Below the knee joint of a worn device, four cords pass from pulleys into flexible housings, and this part ends the housings and ties the joint's two side pieces together. From its centre, the side pieces' feet run lengthwise at 18.5 mm to either side, each 9 mm wide and 72 mm long, with M5 bolts at ±31 mm and 3 mm dowels, standing out 5 mm, at ±18 mm. The cords come through at (-12, -9.75), (12, -3.25), (-12, 3.25) and (12, 9.75) mm, each housing has an end 6 mm across with a 5 mm ferrule on it and can push with 351 N, two at a time, and of the ten made a year half go on the other leg with the pattern mirrored.

Everything that meets this part bears on one of two parallel faces, the feet on top and the housings and nuts underneath, so it is a flat plate. I cut the 6061-T6 blank by laser, drill the bolt holes, ream the ferrules' holes, and cut the dowels' holes and slots on the mill.

The outline is 72 x 46 mm, flush with the outer edges of the two feet. The thickness is 5 mm, which takes the full length of the dowels. Strength isn't what sets it. A housing next to the middle pushes with 351 N, 10.75 mm from the nearest foot: 3,770 N mm on a section 67 mm wide gives about 14 MPa.

For each foot, one dowel enters a round 3 mm hole and the other a slot 3.6 x 3.02 mm, long toward the first. That fixes position and direction without asking for a perfect spacing. The M5 holes are 5.5 mm and only clamp.

The four ferrule holes are reamed to 5 mm right through, and the housing's end bears on the underside round them. All holes go straight through without countersinks, so the plate is simply turned over for the other leg.

CAD program (OpenSCAD, mm):

```openscad
// Guide plate. Turned over for the right leg.

$fn = 96;

CORD = 1.5;  // polyethylene braid, 140 kg
CLEAR_5 = 5.5;
DOWEL_D = 3;
DOWEL_SLOT = [3.6, 3.02];  // a piece that slips onto two dowels takes the second in a slot that points at the first
CHEEK_T = 9;
CHEEK_GAP = 28;
CHEEK_DOWEL_X = 18;
PLATE_L = 72;
PLATE_T = 5;
PLATE_R = 3;
BOLT_X = 31;
PLATE_W = CHEEK_GAP + 2 * CHEEK_T;
BOLT_Y = (CHEEK_GAP + CHEEK_T) / 2;
PULLEY_ROOT = 22.5;
PULLEY_PITCH = 6.5;
CORD_R = (PULLEY_ROOT + CORD) / 2;
FERRULE_D = 5;

// Cord k, counted from outside
GUIDE_HOLES = [for (k = [0:3]) [(k % 2 == 0 ? -1 : 1) * CORD_R, (k - 1.5) * PULLEY_PITCH]];

module rounded_rectangle(l, w, r) {
    offset(r = r)
        square([l - 2 * r, w - 2 * r], center = true);
}

module dowel_slot() {
    hull()
        for (i = [-1, 1])
            translate([i * (DOWEL_SLOT[0] - DOWEL_SLOT[1]) / 2, 0])
                circle(d = DOWEL_SLOT[1]);
}

linear_extrude(height = PLATE_T)
    difference() {
        rounded_rectangle(PLATE_L, PLATE_W, PLATE_R);
        for (i = [-1, 1], j = [-1, 1])
            translate([i * BOLT_X, j * BOLT_Y])
                circle(d = CLEAR_5);
        for (p = GUIDE_HOLES)
            translate(p)
                circle(d = FERRULE_D);
        for (side = [-1, 1]) {
            translate([-CHEEK_DOWEL_X, side * BOLT_Y])
                circle(d = DOWEL_D);
            translate([CHEEK_DOWEL_X, side * BOLT_Y])
                dowel_slot();
        }
    }
```
